Inside a telescopic leg, this loose piece locks the outer tube, an aluminium bore of 22.0 mm, to two slopes behind it. Datum: the leg's axis, midway between the slopes.

Both slopes stand at 17° to the axis and run forward from a line 4.4 mm behind the datum, one upwards and one downwards, to 27 mm each way, but the first 10 mm of the lower one are missing. Their friction is about 0.1. The upper one has a notch, 2.8 mm deep, from 16.2 to 28.2 mm along it. The piece must catch on the notch's lower wall, but only after 3.5 mm of downward travel.

A 5 mm rod passes through and carries the lower slope. To release, the rod goes 6 mm down with that slope, and an 8 mm hexagon nut on it comes down, takes the piece 3 mm down and must centre it clear of the bore. A 9 mm coil spring pushes up from below.

It must hold 150 N pushing the leg shorter and 50 N pulling. Damp, no oil; 4,500 a year.

The grip must beat the slope: tan(17° + 5.7°) = 0.42. Two narrow flanks, which bear first at their outer edges, nearly 60° either side of the push, wedge in the bore as in a vee and raise the grip at least 1.6 times, so a friction of 0.26 is enough. A knurl should give about 0.5. It has to bite aluminium thousands of times, so the cam is free-cutting steel, case-hardened and plated.

It is 22.2 mm round, turned to 22.0 mm before knurling, and 44 mm long. Flats 19 mm apart and one across the front leave only the two flanks. The back has two 17° faces, and the upper one ends in a hook 2.5 mm high for the notch.

Locked, the cam stands 0.6 mm off centre, so its hole is 7 mm for the 5 mm rod. From each end an 11.5 mm bore runs in to a drilled 118° cone. The upper cone centres the cam on the nut, about 0.3 mm clear of the tube, and the lower one seats the spring.

The model, in CadQuery:

```python
"""Cam. It floats on the rod. Released, its cone seat centres it on the upper nut, clear of the tube.

The origin is on the hole's axis at mid-length, with +X to the front. Locked, it stands 0.6 mm in front of the leg's axis.
"""

import cadquery as cq
from math import cos, radians, sin, sqrt, tan

end_chamfer = 0.7
outer_d = 25
tube_wall = 1.5
outer_bore = outer_d - 2 * tube_wall
stroke = 6
ramp_angle = 17
wedge_gap = 5
wedge_r = 1
cam_d, cam_len, cam_w, cam_crown = 22.2, 44, 19, 8  # flats leave only two flanks of the round, which lie in the bore as in a vee
cam_ridge, cam_throw, cam_bore, cam_hole, drill_point = -5, 0.6, 11.5, 7, 118
hook_h = 2.5
hook_play = 0.5
notch_w = 12
cam_drop = stroke / 2
wedge_len = cam_len / 2 + wedge_gap
hook_at = wedge_len / cos(radians(ramp_angle)) - notch_w + cam_drop + hook_play
cam_centre = (sqrt(outer_bore ** 2 - cam_w ** 2) - sqrt(cam_d ** 2 - cam_w ** 2)) / 2 - cam_throw
seat_slope = 1 / tan(radians(drill_point / 2))


def lean(length, angle=0.5):
    """How far a face at that angle falls back."""
    return length * tan(radians(angle))


def ray(angle, along, across=0):
    """A point so far along and across that direction."""
    c, s = cos(radians(angle)), sin(radians(angle))
    return cq.Vector(along * c - across * s, along * s + across * c)


# The flanks are knurled and drawn plain
end, crown, r = cam_len / 2, cam_crown - cam_throw, cam_bore / 2
tip = cam_ridge + lean(end, ramp_angle)
root, barb = [cq.Vector(cam_ridge, 0) + ray(90 - ramp_angle, hook_at, rise) for rise in (0, hook_h)]
nose = (tip - hook_h / cos(radians(ramp_angle)), end)

side = (
    cq.Workplane("XZ", origin=(0, cam_w / 2, 0))
    .polyline([
        (cam_ridge, 0), (tip, -end), (crown, -end), (crown, end),
        nose, (barb.x, barb.y), (root.x, root.y),
    ])
    .close()
    .extrude(cam_w)
    .edges(cq.selectors.NearestToPointSelector((root.x, 0, root.y)))
    .fillet(wedge_r)
)

# Through hole with a drilled cone seat and bore at each end
hole_r = cam_hole / 2
bore = (
    cq.Workplane("XZ")
    .polyline([
        (0, -end), (r, -end), (r, -seat_slope * r), (hole_r, -seat_slope * hole_r),
        (hole_r, seat_slope * hole_r), (r, seat_slope * r), (r, end), (0, end),
    ])
    .close()
    .revolve(360, (0, 0), (0, 1))
)

cam = (
    cq.Workplane("XY", origin=(cam_centre, 0, 0))
    .cylinder(cam_len, cam_d / 2)
    .edges("%CIRCLE")
    .chamfer(end_chamfer)
    .intersect(side)
    .cut(bore)
)

result = cam
```
